One plate a year carries the front wheels of a chain buffer on a tube frame 780 mm wide; positions are x, y in mm from the frame's front left corner. The frame offers M8 threads at (62, 20), (390, 20), (718, 20), (20, 130), (202, 130), (612, 130) and (760, 240). Wheel posts with 45 mm feet, 15.96 mm pilots 4 mm long and M8 threads stand at (100, 96), (302.7, 96) and (505.3, 96), each pulled by 600 N at 71 mm above the plate; a fourth, on a slide at x 708, travels from y 71 to 131 with a 13 mm screw head, 8 mm high, below the slide. M6 screws come from above at (49.3, 138), (758.7, 23), (686, 163), (730, 163), (692, 263) and (724, 263), and a carriage that reaches y 185 between x 172 and 650 needs a 25 mm finger gap.

Only the right end has anything to carry far back, so the plate is an L. It is 158 mm deep along the front, ending at y 160 to keep the finger gap, with a tongue from x 676 back to y 280 for the slide's screws.

The thickness is 15 mm. A post tips with 600 x 0.071 = 43 N m. If only a strip as wide as its foot, less the 16 mm seat, took that, the stress would be 43,000 / (29 x 15² / 6) = 40 MPa, low for 6061-T6. The same thickness gives the M6 screws 15 mm of thread and hides the 8 mm screw head of the sliding post. That head runs in a slot 16 mm wide and 76 mm long.

The outline is cut by laser. The holes are drilled and the three post seats, 4.5 mm deep, are routed in one set-up on a CNC router, since the seats set the distances between the wheels and one plate a year would not repay a drill jig. The plate is anodised.

CAD program (CadQuery, mm):

```python
"""Front plate."""

import math
import cadquery as cq

CLEARANCE = {8: 9.0}
WIDTH = 780
TUBE = 40
HALF = TUBE / 2
BEAM_X = (202, 612)
PITCH = 12.7
TEETH = 25
PITCH_R = PITCH / 2 / math.sin(math.pi / TEETH)
LOAD_X, FRONT_Y = 100, 96
COLUMN = [LOAD_X + 2 * PITCH_R * k for k in range(8)]
DECK_T = 15
TAKE_UP_RANGE = (-25, 35)
SLIDE_SLOT_X = 22
SLIDE_CLAMP_Y = 67
JACK_Y = 263
SUPPORT_HOLES = 604
SUPPORTS = [(LOAD_X - PITCH_R, 440), (COLUMN[6] + PITCH_R, 325)]
FRONT_BOLTS = [(HALF, 130), (BEAM_X[0], 130), (BEAM_X[1], 130), (WIDTH - HALF, 240), (62, HALF), (390, HALF), (718, HALF)]
SPIGOT_D = 16
SPIGOT_L = 4


def pair(x, y, dx):
    return [(x - dx / 2, y), (x + dx / 2, y)]


SUPPORT_SCREWS = [(x, y - SUPPORT_HOLES / 2) for x, y in SUPPORTS]
CLAMP_SCREWS, JACK_SCREWS = pair(COLUMN[6], FRONT_Y + SLIDE_CLAMP_Y, 2 * SLIDE_SLOT_X), pair(COLUMN[6], JACK_Y, 32)
POST_SEATS = [(COLUMN[k], FRONT_Y) for k in (4, 2, 0)]


def take_up_slot(x, y, width):
    """A slot that gives the take-up its travel."""
    travel = TAKE_UP_RANGE[1] - TAKE_UP_RANGE[0]
    return (
        cq.Workplane("XY")
        .center(x, y + sum(TAKE_UP_RANGE) / 2)
        .slot2D(travel + width, width, 90)
        .extrude(DECK_T)
    )


part = (
    cq.Workplane("XY")
    .polyline([(2, 2), (WIDTH - 2, 2), (WIDTH - 2, 280), (676, 280), (676, 160), (2, 160)])
    .close()
    .extrude(DECK_T)
    .edges("|Z")
    .fillet(8)
)
part = (
    part.faces(">Z")
    .workplane(origin=(0, 0, DECK_T))
    .pushPoints(FRONT_BOLTS)
    .hole(CLEARANCE[8])
)
part = (
    part.faces(">Z")
    .workplane(origin=(0, 0, DECK_T))
    .pushPoints(POST_SEATS)
    .cboreHole(CLEARANCE[8], SPIGOT_D, SPIGOT_L + 0.5)
)
part = (
    part.faces(">Z")
    .workplane(origin=(0, 0, DECK_T))
    .pushPoints([*SUPPORT_SCREWS, *CLAMP_SCREWS, *JACK_SCREWS])
    .hole(6)
)

result = part.cut(take_up_slot(COLUMN[6], FRONT_Y, 16))
```
